Design the cover of a toy's battery bay, which an adult opens with a screwdriver and a fingernail. Measure x from the middle, y rearward from the bay's front wall and z inward from the belly's outer face. The bay is 58 mm wide and 26 mm long; its 20 g cell rests just above z = 1.8. Around it is a recess 1.8 mm deep and 60.4 mm wide, from y = -2.2 to 27.2, with a tongue around x = 4 back to y = 35.7. Its rear corners are cut off, about 3 mm across and 4 mm along, and the tongue narrows rearward from 12.3 to 8.3 mm. Two pockets, 6.4 mm wide at x = ±14, reach forward to y = -4.5 between z = 1.8 and 3.7. A captive M2.5 screw with a 1.9 mm neck and a 5 mm head enters at (4, 31.5); around it the belly has a round seat, 5.2 mm wide and up to z = 2.7, for a washer 5 mm wide and 0.8 mm thick. The belly has a nail notch from x = -12 to -4, behind y = 26.2. The toy is dropped and handled daily. Yearly need: 100,000.

One screw should be enough, so the front edge hooks in and only the back is fastened. The door is an ABS moulding, drawn straight. Its plate is 1.8 mm thick and fills the recess flush, with 0.2 mm of play all round.

Two tabs, 6 mm wide and 1.2 mm thick, stand on the inner face and reach 2.2 mm past the front edge into the pockets. Their 1.9 mm height leaves room to tilt the door in.

The tongue carries a 2.7 mm hole, which passes the screw's thread. A washer on the thinner neck then keeps the screw with the door. The hole is 4 mm off the middle, so the door fits one way only.

Where the nail notch meets the rear edge, a rebate on the inside takes away half the thickness over 8 mm, so that a nail gets under it. Three grooves, 14 x 1.2 mm and 0.45 mm deep, mark the outer face.

The model, in FreeCAD:

```python
"""Battery door. Here the bay's front wall is at y = 95 and the belly's outer face at z = 13."""

import FreeCAD as App
import Part
from FreeCAD import Vector

WALL = 1.8
ETCH = 0.45  # depth of the panel lines
BELLY = 13
BAY = (29, 95, 121, 30.2)  # half width, from y, to y, ceiling
DOOR_TABS = (-14, 14)
DOOR_SCREW = (4, 126.5)
NAIL_NOTCH = (-12, -4)


def both(half):
    """A symmetric outline from its right half."""
    return [*half, *((-x, y) for x, y in half[::-1] if x)]


def oblong(x0, x1, y0, y1):
    return [(x0, y0), (x1, y0), (x1, y1), (x0, y1)]


def prism(points, start, end):
    """A polygon extruded from start to end."""
    ring = [Vector(x, y, start) for x, y in points]
    return Part.Face(Part.makePolygon([*ring, ring[0]])).extrude(Vector(0, 0, end - start))


def slot(x, y, length, width, start, depth):
    """A slot along x, centred at x, y, with its overall length."""
    r = width / 2
    a, b = x - length / 2 + r, x + length / 2 - r
    edges = [
        Part.LineSegment(Vector(a, y - r, start), Vector(b, y - r, start)).toShape(),
        Part.Arc(Vector(b, y - r, start), Vector(b + r, y, start), Vector(b, y + r, start)).toShape(),
        Part.LineSegment(Vector(b, y + r, start), Vector(a, y + r, start)).toShape(),
        Part.Arc(Vector(a, y + r, start), Vector(a - r, y, start), Vector(a, y - r, start)).toShape(),
    ]
    return Part.Face(Part.Wire(edges)).extrude(Vector(0, 0, depth))


def door_outline():
    (w, y0, y1, _), (x, y) = BAY, DOOR_SCREW
    flank = [(w - 2, y1 + 1), (w + 1, y1 - 3), (w + 1, y0 - 2)]
    return [*both(flank), (x - 6, y1 + 1), (x - 4, y + 4), (x + 4, y + 4), (x + 6, y1 + 1)]


def nail_notch():
    return oblong(*NAIL_NOTCH, BAY[2] + 0.2, BAY[2] + 3.6)


door = prism(door_outline(), BELLY, BELLY + WALL)
tabs = [prism(oblong(x - 3, x + 3, BAY[1] - 4.2, BAY[1] - 0.6), BELLY + WALL, BELLY + WALL + 1.2) for x in DOOR_TABS]
door = door.multiFuse(tabs).removeSplitter()

# the captive screw's hole, and a rebate for the nail
door = door.cut(Part.makeCylinder(2.7 / 2, WALL, Vector(*DOOR_SCREW, BELLY)))
door = door.cut(prism(nail_notch(), BELLY + WALL / 2, BELLY + WALL))

for k in (1, 2, 3):
    door = door.cut(slot(0, BAY[2] - 3 * k, 14, 1.2, BELLY, ETCH))

result = door.removeSplitter()
Part.show(result)
```
